Between a pump's steel outlet port and the plastic water duct above it, one piece must join the two and form the seat of a check valve, for clean water at 8 bar; 20,000 a year. Heights are from the port's face, which is 42 mm across with a G1 female thread 20 mm deep: the duct's foot rests at 10 mm and has a 43.9 mm bore for an O-ring, and a union nut with a 42.6 mm hole and a thread that lets 50.8 mm pass pulls upward at 5.5 mm. The valve's rubber ring, 21.5 to 31.5 mm across, closes at 9.5 mm, and its 24 mm skirt needs a gap of only 0.2 mm a side below that, so that a small flow lifts it; the nut can be lowered while this piece is tightened.

Thread, collar, spigot and valve seat share one axis, so I mould them as one piece in PP-GF30. It creeps, so both joints have hard stops. A shoulder lands on the port's face, with a 2 mm O-ring squeezed to 1.5 in a recess inside it. The duct's foot lands on the collar, and a 2.5 mm O-ring round the 40 mm spigot is squeezed to 1.95.

The collar is 50.2 mm across, which just passes the nut's thread, and has flats 46 mm apart for a spanner. At 8 bar the duct pulls with 0.8 × π/4 × 43.9² = 1.2 kN. Over the collar's root that is 1,210 / (π × 42 × 4.5) = 2 MPa in shear.

The bore is 24.4 mm at the top, for the valve's skirt, with a chamfer that guides the skirt back in. A groove parts the seat from the spigot and avoids a thick, sinking wall; twelve small ribs brace its foot.

CAD program (FreeCAD, mm):

```python
"""Union nipple. Screws down hard on the port, over a captive O-ring. Its top is the check valve's seat and a spigot for the duct"""

import math
import FreeCAD as App
import Part
from FreeCAD import Vector

G1 = 33.25
VALVE_Z = 9.5
LIP_Z = 5.5
UNION_D = 40
DUCT_FOOT = 10

Z = Vector(0, 0, 1)


def turned(*corners):
    """Revolves a half section of (r, z) corners."""
    points = [Vector(u, 0, v) for u, v in corners]
    return Part.Face(Part.makePolygon(points + points[:1])).revolve(Vector(), Z, 360)


def prism(length, width, z0, z1, draft):
    """A centred block from z0 to z1, narrowing by the draft."""
    x, y = length / 2, width / 2
    inset = (z1 - z0) * math.tan(math.radians(draft))
    wedge = Part.makeWedge(-x, z0, -y, -y + inset, -x + inset, x, z1, y, y - inset, x - inset)
    return wedge.rotated(Vector(), Vector(1, 0, 0), 90)


r, top = UNION_D / 2, DUCT_FOOT + 5.3
nipple = turned((12.6, -15), (G1 / 2, -15), (G1 / 2, 1.5), (19.3, 1.5), (19.3, 0), (20.9, 0), (21, LIP_Z), (21, DUCT_FOOT), (r, DUCT_FOOT), (r, top - 2.4), (r - 0.2, top),
                (17.9, top), (17.7, 6), (15.5, 6), (15.3, VALVE_Z), (12.8, VALVE_Z), (12.2, VALVE_Z - 0.6))
rim = [e for e in nipple.Edges
       if len(e.Vertexes) == 1 and (e.Vertexes[0].Point - Vector(r - 0.2, 0, top)).Length < 0.001]
nipple = nipple.makeFillet(0.5, rim)

# the collar's flats take a spanner while the nut hangs lower, round the port
height = DUCT_FOOT - LIP_Z
collar = Part.makeCone(50.2 / 2, 50.2 / 2 - height * math.tan(math.radians(0.6)), height, Vector(0, 0, LIP_Z))
collar = collar.common(prism(46, 60, LIP_Z, DUCT_FOOT, 0.6))
collar = collar.cut(Part.makeCylinder(r + 0.5, height + 2, Vector(0, 0, LIP_Z - 1)))

rib = prism(3.6, 2.2, 6, VALVE_Z - 0.8, 1).translated(Vector(16.6, 0, 0))
ribs = [rib.rotated(Vector(), Z, 30 * k) for k in range(12)]

result = nipple.multiFuse([collar] + ribs).removeSplitter()
Part.show(result)
```
